Two of a quadcopter's four motors turn clockwise, seen from above. Their shaft joins the spinning bell to the bearings and carries the propeller. Heights are from the motor's seat, z up.

- Bearings: 3 x 8 x 3 mm, at z = 0 to 3 and 8 to 11. Their inner rings are 4.3 mm outside.
- Bell: a 5.00 mm bore from z = 14.2 to 17, joined for good.
- Propeller: a hub 6.5 mm thick with a 5.1 mm bore sits on the bell at z = 17. An M5 x 0.8 nut with 6.8 mm of thread clamps it, and is cut to the shaft's hand. It must not work loose in flight.
- Loads: 7 N of lift, which must go into the lower bearing, and 0.083 N m between bell and propeller. The controllers also brake the motors electrically, which reverses the torque.
- The bell must come off for new bearings without force on the balls. End play about 0.1 mm.
- Below the seat, a space 7 mm across is free to z = -3.
- Damp air; 6,000 a year.

Bearing fits call for a hard, ground, rust-resistant journal, hence 420 stainless, turned, hardened and ground. The journal is 2.99 mm, so it slides through both bearings by hand. A 4.2 mm step rests on the upper inner ring without touching the shield.

Lift pulls the shaft up. A clip in a 2.3 mm groove, under a 0.2 mm shim, passes that to the lower bearing: 7 N over 4.15 mm² is 1.7 MPa. The groove's place leaves 0.1 mm of end play.

The bell is pressed on a 5.03 mm seat against a 6.5 mm collar. The collar also takes the nut's pull, so tightening cannot draw the shaft out.

The M5 thread is left-handed, because drag on a clockwise propeller then tightens the nut. When the motor brakes, the propeller's inertia turns the nut the loosening way, and only the clamp's friction holds it. Carrying 0.083 N m by friction at 4.6 mm radius, with a coefficient of 0.2, needs about 90 N of clamp. A 3 mm bore, 12 mm deep, saves 0.65 g. It leaves about 0.5 mm of wall under the thread, so the nut must be tightened gently: 0.3 N m gives about 300 N of clamp, three times the need, and puts about 53 MPa in that wall. Check the nut before each flight.

CAD program (CadQuery, mm):

```python
"""Shaft CW. Hollow, with a left-handed M5 at the top, drawn plain."""

import math
import cadquery as cq

CAP_TOP = 17
CAP_CEILING = 14.2
BOSS_TOP = 11
BEARING_BORE = 3
INNER_RING_D = 4.3
JOURNAL_D = BEARING_BORE - 0.01  # ground; it slides through both bearings by hand, and the bell comes off once its clip is out
SHIM_T, CLIP_T, GROOVE_D, GROOVE_W, SHAFT_END = 0.2, 0.6, 2.3, 0.65, -2
END_PLAY = 0.1  # between the shim and the lower bearing, so that the clip never jams the bearings
CLIP_Z = -END_PLAY - SHIM_T - CLIP_T
SHAFT_D = 5
SHAFT_PROUD = 12
SHAFT_COLLAR_D = 6.5
SHAFT_COLLAR_T = 1
SHAFT_BORE, SHAFT_BORE_L = 3, 12
PRESS = 0.03
LEAD_IN = 0.3


def tan(degrees):
    return math.tan(math.radians(degrees))


def turned(profile):
    """A solid of revolution about z through (radius, height) points."""
    return cq.Workplane("XZ").polyline(profile).close().revolve(360, (0, 0), (0, 1))


journal, seat, top = JOURNAL_D / 2, (SHAFT_D + PRESS) / 2, CAP_TOP + SHAFT_PROUD
groove, collar, step = CLIP_Z, CAP_CEILING - SHAFT_COLLAR_T, INNER_RING_D / 2 - 0.05

result = turned([(0, SHAFT_END), (journal - LEAD_IN, SHAFT_END), (journal, SHAFT_END + LEAD_IN), (journal, groove), (GROOVE_D / 2, groove),
               (GROOVE_D / 2, groove + GROOVE_W), (journal, groove + GROOVE_W), (journal, BOSS_TOP), (step, BOSS_TOP), (step, collar),
               (SHAFT_COLLAR_D / 2, collar), (SHAFT_COLLAR_D / 2, CAP_CEILING), (seat, CAP_CEILING), (seat, CAP_TOP - LEAD_IN),
               (SHAFT_D / 2, CAP_TOP), (SHAFT_D / 2, top - 0.5), (SHAFT_D / 2 - 0.5, top), (SHAFT_BORE / 2, top),
               (SHAFT_BORE / 2, top - SHAFT_BORE_L), (0, top - SHAFT_BORE_L - SHAFT_BORE / 2 * tan(20))])
```
